One common key operates every lock in a series of cabinets, two with each of 60,000 locks, so 120,000 a year. It enters a plug whose keyway is 21.2 mm deep and, at the face, 2.84 x 6.24 mm, crossed by a slot 3.84 x 2.04 mm set 0.6 mm below the axis; both narrow inward by 0.5 degrees a side. Five sprung wafers, 1 mm thick, lie 4.7, 7.7, 10.7, 13.7 and 16.7 mm behind the face and need supports at 2.8, 1.9, 1.0, 1.9 and 1.0 mm above the axis. The key turns 90 degrees with up to 0.5 N m, and hangs on a wire ring.

Because every key has the same code, it can be cast in, and no key needs cutting. The key is die-cast zinc, chromed against wear.

The blade is 2.6 x 6 mm with a rib 3.6 x 1.8 mm, which leaves 0.12 mm of play a side. The rib lies off centre, so the key enters one way only. Each wafer rests on a flat 1.4 mm long. Steps of 0.9 mm over the 1.6 mm between flats make ramps just under 30 degrees, which the wafers can climb in both directions; a longer ramp leads them up from the tip.

A shoulder 7.4 mm wide meets the plug's face and sets the depth. The blade at the face sees under 50 MPa at 0.5 N m. A round neck, 4.6 to 7.4 mm thick over most of its length, joins it to a flat bow 25 mm across, with a hole of about 5 mm for the ring.

CAD program (FreeCAD, mm):

```python
"""Key."""

import math

import FreeCAD as App
import Part
from FreeCAD import Vector

FINE_DRAFT = 0.5
PLAY = 0.2
PLUG_FACE = 13.7
WAFER_T = 1
WAFER_TOP = 9
WAFER_PITCH = 3
CUTS, CODE = {"A": 2.8, "B": 1.9, "C": 1}, "ABCBC"  # heights of the key's cuts over its axis; neighbours differ by one step
WAFERS = [(WAFER_TOP - n * WAFER_PITCH, cut) for n, cut in enumerate(CODE)]  # level, cut
BOW_R, BOW_T, BOW_Z, RING_HOLE, RING_Z = 12.5, 2.6, 51, 5, 54.5
NECK = [(2.6, 40.5), (3.7, 39), (3.7, 37), (3.2, 36), (3.2, 30.5), (2.3, 24.5), (2.3, 21.5), (1, 18.5)]  # radius, level
BLADE_W, BLADE_T, SHOULDER_W, RIB_W, RIB_T = 6, 2.6, 7.4, 3.6, 1.8
RIB_Y = -0.6
KEY_TIP = -7
TIP_Y = (-1.5, -0.7)


def both_sides(*corners):
    return [*corners, *[(-x, y) for x, y in reversed(corners)]]


def polygon_face(points):
    return Part.Face(Part.makePolygon([*points, points[0]]))


def tapered_bar(size_x, size_y, y):
    """Bar from the plug's face down to the tip, centred on y."""
    length = PLUG_FACE - KEY_TIP
    inset = length * math.tan(math.radians(FINE_DRAFT))
    a, b = size_x / 2, size_y / 2
    bar = Part.makeWedge(-a, 0, -b, -b + inset, -a + inset, a, length, b, b - inset, a - inset)
    bar.Placement = App.Placement(Vector(0, y, PLUG_FACE), App.Rotation(Vector(1, 0, 0), -90))
    return bar


edge, high = BLADE_W / 2, NECK[-2][1]
bitting = [(CUTS[cut], z + end * (WAFER_T / 2 + PLAY)) for z, cut in WAFERS for end in (1, -1)]

# Blade and rib, tapering from the plug's face to the tip
blade = tapered_bar(BLADE_T, BLADE_W, 0)
rib = tapered_bar(RIB_W, RIB_T, RIB_Y)

profile = [
    (-edge, PLUG_FACE), (edge, PLUG_FACE), (edge, WAFER_TOP + 2),
    *bitting,
    (TIP_Y[1], KEY_TIP), (TIP_Y[0], KEY_TIP), (-edge, KEY_TIP + 2.5),
]  # one unbroken ramp from the tip to the first cut
cuts = polygon_face([Vector(-RIB_W, y, z) for y, z in profile]).extrude(Vector(2 * RIB_W, 0, 0))

profile = both_sides((BLADE_T / 4, KEY_TIP), (RIB_W, WAFERS[-1][0] + 3), (RIB_W, PLUG_FACE))
point = polygon_face([Vector(x, -BLADE_W, z) for x, z in profile]).extrude(Vector(0, 2 * BLADE_W, 0))

profile = both_sides((SHOULDER_W / 2, PLUG_FACE), (SHOULDER_W / 2, NECK[-1][1]), (1.5, high + 1))
shoulder = polygon_face([Vector(-BLADE_T / 2, y, z) for y, z in profile]).extrude(Vector(BLADE_T, 0, 0))

upper_rib = Part.makeBox(
    RIB_W, RIB_T, high - PLUG_FACE,
    Vector(-RIB_W / 2, RIB_Y - RIB_T / 2, PLUG_FACE),
)

# Bow: one half with its recess and ring hole, then mirrored
draft = BOW_T / 2 * math.tan(math.radians(10))
recess = Part.makeCone(BOW_R - 2, BOW_R - 2 - 0.3, 0.3, Vector(0, -BOW_T / 2, BOW_Z), Vector(0, 1, 0))
ring_r = RING_HOLE / 2 + PLAY
ring_hole = Part.makeCone(ring_r, ring_r - draft, BOW_T / 2, Vector(0, -BOW_T / 2, RING_Z), Vector(0, 1, 0))
half_bow = Part.makeCone(BOW_R, BOW_R - draft, BOW_T / 2)
half_bow.Placement = App.Placement(Vector(0, 0, BOW_Z), App.Rotation(Vector(1, 0, 0), 90))
half_bow = half_bow.cut(recess).cut(ring_hole)
bow = half_bow.fuse(half_bow.mirror(Vector(0, 0, 0), Vector(0, 1, 0))).removeSplitter()

profile = [(0, NECK[0][1] + 0.5), *NECK, (0, NECK[-1][1])]
neck = polygon_face([Vector(r, 0, z) for r, z in profile]).revolve(Vector(0, 0, 0), Vector(0, 0, 1), 360)

result = (
    blade.fuse(rib)
    .common(cuts)
    .common(point)
    .fuse(shoulder)
    .fuse(upper_rib)
    .fuse(bow)
    .fuse(neck)
    .removeSplitter()
)
Part.show(result)
```
